In an upright injection mould this part forms the inside of a phone frame, 110 x 58 mm, and holds a magnetic steel sheet, 104 x 56 x 0.3 mm with 4 mm corners, which a robot presses in with 4.6 N and up to 0.45 mm off centre. It stands in a pocket 118.06 x 62.06 mm and 5 mm deep, with 7 mm corners, and its top lies 24 mm above the mould's face. Four M6 screws come through the pocket's floor at (±50,±22) from its centre and enter it by 9 mm. Pins of 3.5 mm pass through it, from its centre, at (-50,-8) (-50,4) (-40,-14) (-38,6) (-36,22) (-28,-24) (-24,2) (-20,20) (-10,-10) (-4,14) (0,-24) (8,23) (20,8) (22,-24) (28,-4) (28,20) (36,9) (38,-15) (44,0) (50,-9) (50,8) (9,-8). The sheet must stay put within 0.4 mm, lengthwise and crosswise; 40 a year.

The core meets hot melt and sliding pins, so I mill it from 42CrMo4, 118 x 62 x 29, with 7 mm corners.

The sheet lies in a seat 1 deep with 0.3 of play a side, inside the 0.4 allowed. A 0.5 chamfer round the seat widens the catch to 0.8, against an error of 0.45. Below the chamfer 0.5 of upright wall remains, more than the sheet's 0.3, so the sheet is held by a true edge.

Nothing clamps the sheet once the robot lets go, and the mould stands upright. Two pockets, 8.1 across and 3 deep in the seat's floor, take disc magnets. They are placed between the pins, with at least 2.4 of steel to the nearest hole.

All 22 pin holes are reamed 3.5 H7, a close fit that keeps the melt out. Four M6 threads, 11 deep in the underside near the corners, let screws draw the core down from behind the plate.

The part in CadQuery (millimetres):

```python
"""Core."""

import cadquery as cq

BOTH = (-1, 1)
PITCH = {2: 0.4, 2.5: 0.45, 3: 0.5, 4: 0.7, 5: 0.8, 6: 1, 8: 1.25, 10: 1.5, 12: 1.75, 14: 2, 16: 2}
SHEET, SPRUE_AT = (56, 104, 0.3), (-8, -9)  # the sprue, 4 across and 24 high, stands in a window of sheet and frame
CORE_PLAY = 0.3
SEAT_LEAD = 0.5
CORE = (118, 62, 29)
CORE_SCREWS = (100, 44)
CORE_SEAT, MAGNET, MAGNET_POCKET, MAGNETS = CORE[2] - 1, (8, 3), 8.1, [(-32, -6), (28, 6)]  # they hold the sheet in the upright mould
EJECTORS = [(-50, -8), (-50, 4), (-40, -14), (-38, 6), (-36, 22), (-28, -24), (-24, 2), (-20, 20), (-10, -10), (-4, 14), (0, -24), (8, 23),
            (20, 8), (22, -24), (28, -4), (28, 20), (36, 9), (38, -15), (44, 0), (50, -9), (50, 8)]
SPRUE_PULLER = (-SPRUE_AT[1], SPRUE_AT[0])
EJECTOR_D = 3.5  # H7 in the cores, for DIN 1530 pins: the fit holds back the melt


def corners(width, length):
    return [(i * width / 2, j * length / 2) for i in BOTH for j in BOTH]


def bosses(points, z, d, length):
    return cq.Workplane("XY", origin=(0, 0, z)).pushPoints(points).circle(d / 2).extrude(length)


def tap_drill(m):
    return round(m - PITCH[m] + 0.001, 1)


def blind_threads(points, z, m, depth):
    return bosses(points, z, m, depth).union(bosses(points, z, tap_drill(m), depth + 2 * PITCH[m]))


def rounded(width, length, radius):
    return cq.Sketch().rect(width, length).vertices().fillet(radius)


def layer(sketch, z):
    """An x-y sketch, from one height to another."""
    return cq.Workplane("XY", origin=(0, 0, z[0])).placeSketch(sketch).extrude(z[1] - z[0])


def core_seat():
    return SHEET[1] + 2 * CORE_PLAY, SHEET[0] + 2 * CORE_PLAY, 4


width, length, height = CORE
seat_x, seat_y = core_seat()[0] / 2 + SEAT_LEAD, core_seat()[1] / 2 + SEAT_LEAD

result = (
    layer(rounded(width, length, 7), (0, height))
    .cut(layer(rounded(*core_seat()), (CORE_SEAT, height)))  # seat of the sheet
    .faces(">Z")
    .edges(cq.selectors.BoxSelector((-seat_x, -seat_y, CORE_SEAT), (seat_x, seat_y, height + 1)))
    .chamfer(SEAT_LEAD)
    .cut(bosses(MAGNETS, CORE_SEAT, MAGNET_POCKET, -MAGNET[1]))
    .cut(bosses(EJECTORS + [SPRUE_PULLER], 0, EJECTOR_D, height))
    .cut(blind_threads(corners(*CORE_SCREWS), 0, 6, 11))
)
```
